Therapists hang a corded hand control on the back of a machine's housing between uses. We need the thing it hangs on.

- The housing wall is ABS, 3 mm thick and flat there, with a 4.5 mm hole. An M4 screw comes from inside through a large washer and reaches 7.5 mm past the wall's outer face.
- The control hangs by an eye: a 13 mm hole in a lug 5 mm thick.
- From the middle of that lug, the control reaches 20 mm back toward the wall, and it must not rub there.
- It must not slip off when the machine is wheeled about, yet come off with one hand.
- The control weighs 90 g. Someone may tug its cord with 100 N.
- Wiped with disinfectant daily.
- 200 a year.

This is a round part with one thread, so I turn it from 6061 bar and anodise it against disinfectant.

The control's eye rests in a neck 8 mm in diameter and 6 mm wide, which leaves the 5 mm lug a little play. The 12 mm tip in front stands 2 mm above the neck, so the control has to be lifted before it comes off. The tip still passes the 13 mm eye, and its end is chamfered to find the hole. The neck's middle is 30 mm from the wall, which keeps the control 10 mm clear of it.

A tug of 100 N there bends the 12 mm shank with 2.7 N m at the flange, about 16 MPa. The thin ABS is the weaker side, so the foot is a flange of 30 mm that spreads the load over the wall. The M4 thread is 10 mm deep from the back.

CAD program (build123d, mm):

```python
"""Handset peg."""

from build123d import *

PITCH = {3: 0.5, 4: 0.7, 5: 0.8, 6: 1, 8: 1.25, 10: 1.5, 12: 1.75}
TAP_DRILL = {3: 2.5, 4: 3.3, 5: 4.2, 6: 5, 8: 6.8, 10: 8.5, 12: 10.2}
EDGE = 1
PEG_L = 36
PEG_FLANGE = 30
UP = (0, 0, 1)
DOWN = (0, 0, -1)
BELOW = (Align.CENTER, Align.CENTER, Align.MAX)


def at(x, y, z, out=UP, along=None):
    """A place on a face, its z pointing out of the material."""
    return Location(Plane((x, y, z), x_dir=along, z_dir=out))


def outline(corners, plane=Plane.XY, inset=0):
    """A sketch through corners (u, v) or (u, v, radius)."""
    points = [corner[:2] for corner in corners]
    if sum(a[0] * b[1] - a[1] * b[0] for a, b in zip(points, points[1:] + points[:1])) < 0:
        points.reverse()
    with BuildSketch(plane) as sketch:
        Polygon(*points, align=None)
        for u, v, *radius in corners:
            if radius:
                fillet(sketch.vertices().sort_by_distance((u, v, 0))[0], radius[0])
        if inset:
            offset(amount=-inset)
    return sketch.sketch


def spun(*corners):
    """Revolves corners (diameter, z) or (diameter, z, radius) about Z."""
    revolve(outline([(d / 2, *rest) for d, *rest in corners], Plane.XZ), Axis.Z)


def drill(places, d, depth, lead=0):
    with Locations(*places):
        Cylinder(d / 2, depth, align=BELOW, mode=Mode.SUBTRACT)
        if lead:
            Cone(d / 2, d / 2 + lead, lead, align=BELOW, mode=Mode.SUBTRACT)


def tap(places, size, depth):
    """Blind threads, drilled two pitches deeper."""
    drill(places, size, depth)
    drill(places, TAP_DRILL[size], depth + 2 * PITCH[size])


d, neck, neck_l, head = 12, 8, 6, 3
with BuildPart() as part:
    spun((0, 0), (PEG_FLANGE, 0), (PEG_FLANGE, head), (d, head), (d, PEG_L - head - neck_l), (neck, PEG_L - head - neck_l), (neck, PEG_L - head),
         (d, PEG_L - head), (d, PEG_L - EDGE), (d - 2 * EDGE, PEG_L), (0, PEG_L))
    tap([at(0, 0, 0, DOWN)], 4, 10)

result = part.part
```
